Two of these supports carry a reducer's mounting plate above a gantry's carriage plate. Zero is the reducer's axis at the carriage plate's face; "ahead" is toward the rack.

- Foot: a seat 154 x 29 mm and 3 mm deep, centred 108 mm to the side and 21 mm behind. Two M10 screws come through it 102 mm apart, and two 10 mm pins stand 15 mm out of it, 52 mm apart. One pin has a collar 12 mm across and 1 mm high.
- The mounting plate rests at 88 mm height, its top is at 100 mm, and it reaches from 75 mm behind to 64 mm ahead. Its M12 screws are 45 mm behind and 25 mm ahead.
- A step under the plate slides between the supports, whose inner faces are 191 mm apart.
- The plate must be finely set 2 mm either way.
- Load: 8 kN sideways at the step.
- 240 a year.

The part is a short post that must hold a height and stand square, so I start from sawn bright flat of S235, 25 mm thick, and mill foot and top parallel. It is 142 mm long, which gives the foot room for two M10 threads outside the two reamed pin holes. The pin holes are countersunk to 14.4 mm, so the collar can't lift the foot off its seat.

If one cheek took all 8 kN, 89.5 mm above its foot, the bending moment would be 716 N·m. With a section modulus of 142 x 25²/6 = 14,800 mm³ that is 48 MPa, well below yield.

At the rear a lip 15 mm thick rises to 104 mm. It stands 2 mm behind the mounting plate and has an M8 thread at 94 mm, the middle of the plate's exposed edge. A screw there pushes the plate toward the rack in fine steps. Zinc plating protects the seating faces without a thick coat.

CAD program (build123d, mm):

```python
"""Drive cheek."""

from functools import cache
from typing import NamedTuple
from build123d import *

PX = (1, 0, 0)
PY = (0, 1, 0)
PZ = (0, 0, 1)
NY = (0, -1, 0)
CHEEK_H = 88
CHEEK_T = 25
CHEEK_Y = (-92, 50)
CHEEK_LIP = 15
CHEEK_SCREWS = (-45, 25)
CHEEK_FOOT_SCREWS = 102
CHEEK_DOWELS = 52
CHEEK_DOWEL = (10, 30)
PIN_SINK = 14.4
DRIVE_PLATE_T = 15
TONGUE = 3
DRIVE_PLATE_AT = CHEEK_H - TONGUE
REDUCER_AT = DRIVE_PLATE_AT + DRIVE_PLATE_T
JACK_AT = (CHEEK_H + REDUCER_AT) / 2
SEAT = 3
COARSE = {4: 0.7, 5: 0.8, 6: 1, 8: 1.25, 10: 1.5, 12: 1.75, 16: 2}
DRILL_POINT = 0.3
TAP_RUN_OUT = 1.6


class Holes(NamedTuple):
    """Like holes: their mouths, the way into the piece, and their sizes. With a pitch they are tapped."""
    at: list
    along: tuple
    d: float
    depth: float
    pitch: float = 0
    blind: bool = False
    head: tuple = None
    sunk: float = 0
    reamed: bool = False


def tapped(mouths, along, size, depth, blind=False, pitch=None):
    return Holes(mouths, along, size, depth, pitch or COARSE[size], blind)


def reamed(mouths, along, d, depth, **more):
    return Holes(mouths, along, d, depth, reamed=True, **more)


def dowelled(mouths, along, dowel):
    """Blind holes that take half of a dowel each."""
    return reamed(mouths, along, dowel[0], dowel[1] / 2 + 1, blind=True)


def grid(xs, ys, zs):
    return [(x, y, z) for x in xs for y in ys for z in zs]


def pair(spread, middle=0):
    return [middle - spread / 2, middle + spread / 2]


def at(origin=(0, 0, 0), z=PZ, x=None):
    return Plane(origin, x_dir=x, z_dir=z).location


def against(way):
    return tuple(-Vector(way))


def turned(*outline):
    """A solid of revolution about z through (radius, z) corners."""
    with BuildPart() as part:
        with BuildSketch(Plane.XZ):
            Polygon(*outline, align=None)
        revolve(axis=Axis.Z)
    return part.part


def drill(*patterns):
    for h in patterns:
        r = h.d / 2
        mouth = [(h.head[0] / 2, 0), (h.head[0] / 2, -h.head[1]), (r, -h.head[1])] if h.head else [(h.sunk / 2, 0), (r, r - h.sunk / 2)] if h.sunk else [(r, 0)]
        core, floor = r - h.pitch / 2, -h.depth - TAP_RUN_OUT * h.pitch
        pilot = [(core, -h.depth), (core, floor)] if h.pitch else []
        end = [*pilot, (0, floor - 2 * DRILL_POINT * core)] if h.blind else [(0, -h.depth)]
        tool = turned((0, 0), *mouth, (r, -h.depth), *end)
        with Locations([at(p, against(h.along)) for p in h.at]):
            add(tool, mode=Mode.SUBTRACT)


CHEEK_MID = sum(CHEEK_Y) / 2
CHEEK_TOP = REDUCER_AT + 4
CHEEK_HOLES = [tapped(grid(pair(CHEEK_FOOT_SCREWS, CHEEK_MID), [-SEAT], [CHEEK_T / 2]), PY, 10, 21, blind=True),
               dowelled(grid(pair(CHEEK_DOWELS, CHEEK_MID), [-SEAT], [CHEEK_T / 2]), PY, CHEEK_DOWEL)._replace(sunk=PIN_SINK),
               tapped(grid(CHEEK_SCREWS, [CHEEK_H], [CHEEK_T / 2]), NY, 12, 24, blind=True),
               tapped([(CHEEK_Y[0], JACK_AT, CHEEK_T / 2)], PX, 8, CHEEK_LIP)]


@cache
def make_drive_cheek():
    """Stands in its seat on a dowel, a diamond pin and two screws.

    x runs ahead from the reducer's axis, y is the height over the carriage plate's face, and z = 0 is one side face of the cheek.
    """
    lip = CHEEK_Y[0] + CHEEK_LIP
    with BuildPart() as cheek:
        with BuildSketch():
            Polygon((CHEEK_Y[0], -SEAT), (CHEEK_Y[1], -SEAT), (CHEEK_Y[1], CHEEK_H), (lip, CHEEK_H), (lip, CHEEK_TOP), (CHEEK_Y[0], CHEEK_TOP), align=None)
        extrude(amount=CHEEK_T)
        drill(*CHEEK_HOLES)
    return cheek.part


result = make_drive_cheek()
```
